- Locks the hinged carrier of a fuse switch shut. A finger moves it 4 mm toward -x to lock, and it must stay where it is put.
- Datum: inner face of the carrier's 2.5 mm front plate z = 0 (forward positive); x = 0 at the finger piece when unlocked; y = 0 on the guide line.
- Guides: two 6 mm posts at x = -13.7 and 10, ending at z = -15.15, with 9 mm washers screwed on.
- Slot in the front plate: x -6.3 to 2.3, 5 mm high, centred on y = -2. It must stay covered.
- Fixed eye on the base: a web about 2.5 mm thick at x = -25.5, open from z = -15.5 to -5 and 5.6 mm high.
- Click pin on the carrier: 3 mm in diameter, at x = 33.7, y = 3.05, down to z = -7.15.
- Sealing hole in the carrier: 2 mm, along y, at x = -4, z = 4.
- Load: a 300 N pull at the handle puts about 370 N on the lock.
- Shutting the carrier with the lock thrown must not break it.
- 20,000 a year.

One moulding in PA6-GF30 V0 does the guiding, locking and clicking. Its body is a shallow frame, 39.3 x 11.6 mm, with two slots 10.25 mm long. Those fit the 6 mm posts plus 4 mm of travel, and the frame covers the knob's slot in both positions.

The bolt is 4 mm wide and passes right through the eye's web when locked. Its front face is flat, so it bars opening. Where it enters the eye it is 4 x 7.6 mm, which gives 370 / 30 = 12 MPa in shear. The load lies outside the posts, so the nearer washer's screw takes 370 x 35.5 / 23.7 = 554 N; its hold in the post is to be tested. The rear face is a ramp: if the carrier is shut on the eye, the ramp pushes the slider back.

At the other end a finger, 1.5 mm thick and 16 mm long, carries a round nub. The nub rides 0.75 mm over the pin, a strain of about 0.7%, and clicks at both ends.

The 4.4 mm knob stands out through the plate. Its 2 mm cross hole meets the carrier's only when locked.

CAD program (FreeCAD, mm):

```python
"""Lock slider. The brief's datum lies at x = 66, y = 225, z = 135.5 here; the axes point the same way."""

import math

import FreeCAD as App
import Part
from FreeCAD import Vector

WALL = 2.5
DRAFT = 0.5
FRONT_Z = 138
WINDOW_Y = (53, 215)
LOCK_X = 66
LOCK_Y = 223
KNOB = 4.4
LOCK_TRAVEL = 4
SEAL_Z, SEAL_HOLE = FRONT_Z + 1.5, 2
SLIDER_X, SLIDER_Y, SLIDER_Z, GUIDES_X = (46.4, 85.7), 225, (120.5, FRONT_Z - WALL - 0.15), (52.3, 76)
FINGER_Z = SLIDER_Z[1] - 7
NUB = 3
NUB_AT = (SLIDER_X[1] + 16, SLIDER_Y + 0.8)
KEEPER_Z = (120, 130.5)


def inset(z0, z1):
    """How far the draft moves a side between two heights."""
    return abs(z1 - z0) * math.tan(math.radians(DRAFT))


def span(x0, x1, y0, y1, z):
    """A rectangle between its edges."""
    return Part.makePolygon([
        Vector(x0, y0, z), Vector(x1, y0, z), Vector(x1, y1, z), Vector(x0, y1, z), Vector(x0, y0, z),
    ])


def pad(x0, x1, y0, y1, z0, z1):
    """A rectangular rib or pocket, from z0 to z1, narrowing by the draft."""
    d = inset(z0, z1)
    return Part.makeLoft([span(x0, x1, y0, y1, z0), span(x0 + d, x1 - d, y0 + d, y1 - d, z1)], True, True)


def rail(corners, y, width):
    """A section in x and z, extruded to both sides of y."""
    points = [Vector(x, y - width / 2, z) for x, z in corners]
    return Part.Face(Part.makePolygon(points + points[:1])).extrude(Vector(0, width, 0))


def seal_pin(x):
    """The way of a sealing wire."""
    return Part.makeCylinder(SEAL_HOLE / 2, 110, Vector(x, WINDOW_Y[1], SEAL_Z), Vector(0, 1, 0))


# Its bolt enters the base's keeper, and the bolt's ramp throws it back if the carrier is shut on it. The frame closes the knob's slot
(x0, x1), (rear, front), bolt = SLIDER_X, SLIDER_Z, KEEPER_Z[1] - 0.5
slider = pad(x0, x1, SLIDER_Y - 5.8, SLIDER_Y + 5.8, front, rear)
slider = slider.cut(pad(x0 + WALL, x1 - WALL, SLIDER_Y - 3.3, SLIDER_Y + 3.3, rear, front - WALL))
for x in GUIDES_X:
    slider = slider.cut(Part.makeBox(LOCK_TRAVEL + 6.25, 6.3, WALL, Vector(x - 3.15, SLIDER_Y - 3.15, front - WALL)))

ramp = rail(
    [(x0 + 1, bolt), (x0 - LOCK_TRAVEL, bolt), (x0 - LOCK_TRAVEL, bolt - 1), (x0 + 0.3, rear), (x0 + 1, rear)],
    SLIDER_Y, 4,
)
finger = pad(x1 - 1, NUB_AT[0], SLIDER_Y - 0.75, SLIDER_Y + 0.75, front, FINGER_Z)
nub = Part.makeCone(NUB / 2 - inset(front, FINGER_Z), NUB / 2, front - FINGER_Z, Vector(*NUB_AT, FINGER_Z))
knob = pad(LOCK_X - KNOB / 2, LOCK_X + KNOB / 2, LOCK_Y - KNOB / 2, LOCK_Y + KNOB / 2, front, SEAL_Z + KNOB / 2)
for feature in (ramp, finger, nub, knob):
    slider = slider.fuse(feature).removeSplitter()

result = slider.cut(seal_pin(LOCK_X)).removeSplitter()
Part.show(result)
```
